A driverless warehouse truck looks ahead through a slot low in its nose. This part forms the slot's lower edge and shields the scanner behind it. Sizes are in mm from the truck's centre line (x), the nose (y, rearward) and the floor (z).
- Scanner: lowest point z 60, 98 across, centred at y 104. Nothing may touch it.
- Side skirts: 8 thick, outer faces x ±400, starting at y 249, lower edge z 36. Ahead of them the nose rounds off at radius 190 about (±210, 231), until its face slants 18° from square.
- Two upright gussets, 8 thick, inner faces x ±75, stand on the part from y 165 to 200 with their feet at z 56.
- Floor clearance at least 30.
- Loads: 4.1 kN rearward when the truck pushes an obstacle, and 1.2 kN up or down at the front edge.
- 500 a year, indoors.

The scanner hangs 4 mm above the gussets' feet, so stiffness matters more than strength. I use one flat S355 plate, 20 mm thick, lying from z 36 to 56. Its front edge stands 161 mm ahead of the gussets. Counting only the 166 mm of width across them, 1.2 kN bends it by less than 0.1 mm and stresses it to about 17 MPa. The rearward push acts in the plane of the plate, which is nearly 200 mm deep there, and hardly loads it.

Laser cutting gives the whole outline in one pass. The corners follow the nose's 190 mm radius, and a shallow arc between them brings the middle forward to y 4, so steel meets an obstacle first. At each side the plate butts against the skirt's front end, and a tab runs 26 mm along its inner face. That gives the weld two directions to hold in. The cut edges are broken by 0.2 mm for the hands that clean the slot.

The part in CadQuery (millimetres):

```python
"""Lip. x and y are the truck's; z = 0 is the plate's underside, 36 above the floor."""

import math
import cadquery as cq

HALF = 400  # half the width
PLATE = 8
HEAVY = 20
EDGE_BREAK = 0.2
CORNER_R, CORNER_Y, SPLAY = 190, 231, 18  # the nose's corner in plan, and the slant of its front
LIP_FRONT = 4
LIP_BACK = 200
SLOT_END = 249
INSIDE = HALF - PLATE


def sin(angle):
    return math.sin(math.radians(angle))


def cos(angle):
    return math.cos(math.radians(angle))


def both(half):
    """A symmetric outline from its half at +x; a point on the middle line is left out."""
    half = [p for p in half if p[0]]
    return [*half, *[(-x, *rest) for x, *rest in reversed(half)]]


def on(angle):
    """A point on the nose's corner in plan."""
    return (HALF - CORNER_R + CORNER_R * sin(angle), CORNER_Y - CORNER_R * cos(angle))


def make_lip():
    start, middle = on(SPLAY), on(50)
    tail = [(HALF, SLOT_END), (INSIDE, SLOT_END), (INSIDE, SLOT_END + 26), (INSIDE - 17, SLOT_END + 26), (INSIDE - 80, LIP_BACK)]
    lip = (
        cq.Workplane("XY")
        .moveTo(-start[0], start[1])
        .threePointArc((0, LIP_FRONT), start)
        .threePointArc(middle, (HALF, CORNER_Y))
        .polyline(both(tail), includeCurrent=True)
        .lineTo(-HALF, CORNER_Y)
        .threePointArc((-middle[0], middle[1]), (-start[0], start[1]))
        .close()
        .extrude(HEAVY)
    )

    # the part's sharp edges: both outlines, and the proud corners of the tail
    sharp = lip.faces("|Z").edges()
    for x, y in both([tail[0], tail[2], tail[3]]):
        sharp = sharp.add(lip.edges(cq.selectors.NearestToPointSelector((x, y, HEAVY / 2))))
    return sharp.chamfer(EDGE_BREAK)


result = make_lip()
```
